This is the housing at a robot's tool end, 1,000 a year, IP54. It passes up to 70 N m from a force sensor to the last joint. Length 59 mm; the neighbouring skin is 89 mm across.

z = 0 is the joint end:
- Joint: a spigot 74.9 mm across and 8 mm long, eight radial M3 countersunk screws from 22.5°, their threads at z = 3.3, a 3 mm pin at 34.2 mm radius, 0°, and a 7 mm band over the screws on an 88 mm seat. A harness comes through the middle.
- Sensor: 82 mm across, seated at z = 44.3, eight M3 screws at 37 mm radius from 22.5°. Keep 66 mm clear below it.
- Circuit board: 62 mm across, on three M3 posts at 26.5 mm radius, at 74°, 201° and 286°, standing at z = 12.
- Wall: an M12 × 1 button with a 14 mm head at 0°, z = 30; an M8 × 1 socket at 225°, z = 39.5; a flush light strip, 7 × 1.6 mm, at z = 30 from 48° round to 312°, lit from inside.

Nearly every surface is round about one axis, so I turn the body from 6061 bar and mill only the strip's groove and the wall's openings and seats.

It is 88.4 mm across. A 75 mm socket takes the joint's spigot, and a 4 mm floor with a 44 mm opening lets the harness in and carries the board's posts. Above it a 66 mm chamber leaves an 11.2 mm wall. That is thick enough for the button and socket to screw straight into it, and for the sensor's screws to have 7.5 mm of thread in the ledge at its top.

At 70 N m the eight seam screws take 2 × 70 / (8 × 0.0375) = 467 N each.

Button and socket get flat seats, so their rims seal. The strip lies in a groove, and light reaches it through seven separate windows; the metal left between them keeps the wall stiff. All seven are 5 mm wide, which leaves at least 1 mm of ledge round each to glue the strip to. If the two end windows were as wide as the groove, 7 mm, about 17 mm of the strip at each end would have no ledge and could be pushed in. The groove's round ends have flat floors, 1.75 mm deep: at 1.6 mm the strip's curved ends would stand 0.14 mm proud. Glue fills the small gap that this leaves under them.

The model, in build123d:

```python
"""Flange body."""

import math
from dataclasses import dataclass
from build123d import *

SEAM_FIT = 0.05  # off the radius of a seam's spigot, which the screws' cones centre
DRAW = 0.1  # a seam screw's thread lies this much nearer the collar's end than its countersink, so it draws the spigot home
LEAD = 0.5  # lead-in chamfer
PITCH = {2: 0.4, 2.5: 0.45, 3: 0.5, 4: 0.7, 5: 0.8, 6: 1, 8: 1.25}
PANEL_PITCH = 1  # of the buttons and the tool socket
CONE_HEAD, CONE_EDGE = {2.5: 4.7, 3: 5.6, 4: 7.5, 5: 9.2}, 0.2  # DIN 965


@dataclass(frozen=True)
class Seam:
    """A collar with a socket, the spigot that goes into it, and the band over their countersunk radial screws."""

    name: str
    r: float
    band: float
    seat: float  # radius under the band
    bore: float  # socket radius
    depth: float
    floor: float  # thickness of the socket's floor
    ring: float  # inner radius of the spigot
    screw: tuple  # thread, length, count
    dowel: tuple  # diameter, length
    cord: float  # of the O-ring that the spigot's chamfer presses into the socket's corner

    crush = property(lambda s: 1.4 * s.cord - SEAM_FIT)
    seal_bore = property(lambda s: s.bore - s.cord)
    screw_z = property(lambda s: DRAW - s.band / 2)
    head_r = property(lambda s: s.seat - 0.05)
    countersink = property(lambda s: CONE_HEAD[s.screw[0]] + 2 * (s.seat - s.head_r + CONE_EDGE) + DRAW)
    dowel_r = property(lambda s: (s.bore + s.ring) / 2 - 0.3)
    dowel_in = property(lambda s: s.dowel[1] - s.floor + 1)
    angles = property(lambda s: [(k + 0.5) * 360 / s.screw[2] for k in range(s.screw[2])])


SMALL_SEAM = Seam("Small", 44.5, 7, 44, 37.5, 8, 4, 31.5, (3, 12, 8), (3, 8), 1)
BODY_R, BODY_LENGTH, TOOL_FACE = 44.2, 59, 65
TOOL_RECESS = 6.2
GROOVE_WIDTH, GROOVE_DEPTH = 1.1, 0.8  # round the body, beside its band
STRIP_Z, STRIP_WIDTH, STRIP_DEPTH, STRIP_END = 30, 7, 1.6, 48
STRIP_END_ROOM = 0.15  # the groove's round ends are flat, and this much deeper, so that the strip's curved ends lie flush
WINDOW = 10  # of the light windows under the strip's ends: between the centres of their round ends
WINDOWS, WINDOW_SIZE = [90 + 45 * k for k in range(5)], (16, 5)  # those between them; all are equally wide, and leave a ledge for the strip
BUTTON_D, BUTTON_SEAT = 14, 43
SOCKET_ANGLE, SOCKET_Z, SOCKET_FACE = 225, 39.5, 10.2  # M8 tool socket and its spot face
CHAMBER_R, FLOOR_R, SENSOR_R, BOSS_FLOOR, SENSOR_SCREW_R = 33, 22, 41, 6.5, 37
SPOKE_DEPTH = 8
FLANGE_POST_R = 26.5
FLANGE_POST = 14
FLANGE_BOARD_Z = SMALL_SEAM.depth + SMALL_SEAM.floor + FLANGE_POST
BOSS_Z = TOOL_FACE - TOOL_RECESS - BOSS_FLOOR
SENSOR_Z = BOSS_Z - SPOKE_DEPTH
DOWN = (0, 0, -1)


def polar(r, angle, z=0):
    return Vector(r * math.cos(math.radians(angle)), r * math.sin(math.radians(angle)), z)


def circle_of(count, first=0):
    return [first + k * 360 / count for k in range(count)]


def chamfered(points):
    """A profile of (r, z) corners; a third number chamfers that corner."""
    corners = []
    for before, point, after in zip(points[-1:] + points[:-1], points, points[1:] + points[:1]):
        if len(point) == 2:
            corners.append(point)
        else:
            for other in (before, after):
                share = point[2] / math.dist(point[:2], other[:2])
                corners.append((point[0] + (other[0] - point[0]) * share, point[1] + (other[1] - point[1]) * share))
    return corners


def turn(points, mode=Mode.ADD, at=Location()):
    """Revolves a profile of (r, z) corners about the z axis of `at`."""
    with BuildSketch(Plane(at * Plane.XZ.location), mode=Mode.PRIVATE) as profile:
        with BuildLine():
            Polyline(*chamfered(points), close=True)
        make_face()
    return revolve(profile.sketch, Plane(at).location.z_axis, mode=mode)


def annulus(inner, outer, start, end, edge=0):
    return [(r, z, edge) if edge else (r, z) for r, z in ((inner, start), (outer, start), (outer, end), (inner, end))]


def hole(at, along, d, depth, **words):
    return {"at": Vector(at), "along": Vector(along), "d": d, "depth": depth, **words}


def tapped(at, along, thread, depth, through=False, pitch=None):
    """A tapped hole: depth is that of the thread."""
    pitch = pitch or PITCH[thread]
    return hole(at, along, round(thread - pitch, 2), depth + pitch * (4 if through else 2), tap=thread, tap_depth=depth + 2 * pitch * through)


def drill(holes):
    """Cuts holes: threads plain at their major diameter, blind ones with the drill's point."""
    tools = []
    for h in holes:
        plane, r = Plane(h["at"], z_dir=h["along"]), h.get("ream", h["d"]) / 2
        point = 0 if h.get("angle") == 180 else 0.6 * r
        steps = [(h["tap"] / 2, 0), (h["tap"] / 2, h["tap_depth"]), (r, h["tap_depth"])] if "tap" in h else [(r, 0)]
        if "countersink" in h:
            steps = [(h["countersink"] / 2, 0), (r, h["countersink"] / 2 - r)]
        outline = Wire.make_polygon([(x, 0, z) for x, z in [(0, 0), *steps, (r, h["depth"]), (0, h["depth"] + point)]])
        tools.append(Solid.revolve(Face(outline), 360, Axis.Z).moved(plane.location))
    for flat in (False, True):
        if some := [tool for tool, h in zip(tools, holes) if (h.get("angle") == 180) == flat]:
            add(some, mode=Mode.SUBTRACT)


def placed_holes(at, holes):
    return [{**h, "at": (at * Pos(h["at"])).position, "along": (at * Pos(h["along"])).position - at.position} for h in holes]


def socket_holes(s):
    holes = [hole(polar(s.seat, a, s.screw_z), polar(-1, a), s.screw[0] + 2 * DRAW, s.seat - s.bore + 1, countersink=s.countersink) for a in s.angles]
    return holes + [hole((s.dowel_r, 0, -s.depth), DOWN, s.dowel[0] - 0.2, s.floor + 0.6, ream=s.dowel[0] + 0.03)]


BODY_SEAM, BODY_GROOVE = Rot(180, 0, 0), (SMALL_SEAM.band, SMALL_SEAM.band + GROOVE_WIDTH)
SENSOR_SCREWS = circle_of(8, 22.5)
FLANGE_POSTS = (74, 201, 286)


def body_profile():
    s = SMALL_SEAM
    return [(s.bore, 0, LEAD), (s.seat, 0), (s.seat, s.band), (BODY_R, s.band), (BODY_R, BODY_LENGTH, 0.8), (SENSOR_R, BODY_LENGTH, 0.3), (SENSOR_R, SENSOR_Z), (CHAMBER_R, SENSOR_Z, 0.3),
            (CHAMBER_R, s.depth + s.floor), (FLOOR_R, s.depth + s.floor), (FLOOR_R, s.depth), (s.bore, s.depth)]


def body_holes():
    radial = lambda angle, z, r=BODY_R: (polar(r, angle, z), polar(-1, angle))
    holes = placed_holes(BODY_SEAM, socket_holes(SMALL_SEAM))
    holes += [tapped(polar(SENSOR_SCREW_R, a, SENSOR_Z), DOWN, 3, 7.5) for a in SENSOR_SCREWS]
    holes += [tapped(polar(FLANGE_POST_R, a, FLANGE_BOARD_Z - FLANGE_POST), DOWN, 3, SMALL_SEAM.floor, through=True) for a in FLANGE_POSTS]
    holes += [tapped(*radial(0, STRIP_Z), 12, BODY_R - CHAMBER_R + 1, through=True, pitch=PANEL_PITCH), hole(*radial(0, STRIP_Z), BUTTON_D + 0.5, BODY_R - BUTTON_SEAT, angle=180)]
    return holes + [tapped(*radial(SOCKET_ANGLE, SOCKET_Z), 8, BODY_R - CHAMBER_R, through=True, pitch=PANEL_PITCH), hole(*radial(SOCKET_ANGLE, SOCKET_Z), SOCKET_FACE, BODY_R - BUTTON_SEAT, angle=180)]


def strip_end(side):
    """Looks in at one end of the light strip; x runs along the strip, away from the button."""
    return Plane(polar(BODY_R + 1, side * STRIP_END, STRIP_Z), x_dir=polar(side, side * STRIP_END + 90), z_dir=polar(-1, side * STRIP_END))


def window_plane(angle):
    return Plane(polar(BODY_R + 1, angle, STRIP_Z), x_dir=polar(1, angle + 90), z_dir=polar(-1, angle))


def strip_arc(inner, outer, width, mode):
    with BuildSketch(Plane.XZ.rotated((0, 0, STRIP_END)), mode=Mode.PRIVATE) as section:
        with Locations(((inner + outer) / 2, STRIP_Z)):
            Rectangle(outer - inner, width)
    revolve(section.sketch, Axis.Z, 360 - 2 * STRIP_END, mode=mode)


with BuildPart() as body:
    turn(body_profile())
    turn(annulus(BODY_R - GROOVE_DEPTH, BODY_R + 1, *BODY_GROOVE), Mode.SUBTRACT)
    strip_arc(BODY_R - STRIP_DEPTH, BODY_R + 1, STRIP_WIDTH, Mode.SUBTRACT)
    for side in (1, -1):  # the groove's round end, then the narrower window through its floor
        for width, depth in ((STRIP_WIDTH, STRIP_DEPTH + STRIP_END_ROOM), (WINDOW_SIZE[1], BODY_R - CHAMBER_R + 4)):
            with BuildSketch(strip_end(side)):
                SlotCenterPoint((WINDOW / 2, 0), (0, 0), width)
            extrude(amount=depth + 1, mode=Mode.SUBTRACT)
    for a in WINDOWS:
        with BuildSketch(window_plane(a)):
            SlotOverall(*WINDOW_SIZE)
        extrude(amount=BODY_R - CHAMBER_R + 4, mode=Mode.SUBTRACT)
    drill(body_holes())

result = body.part
```
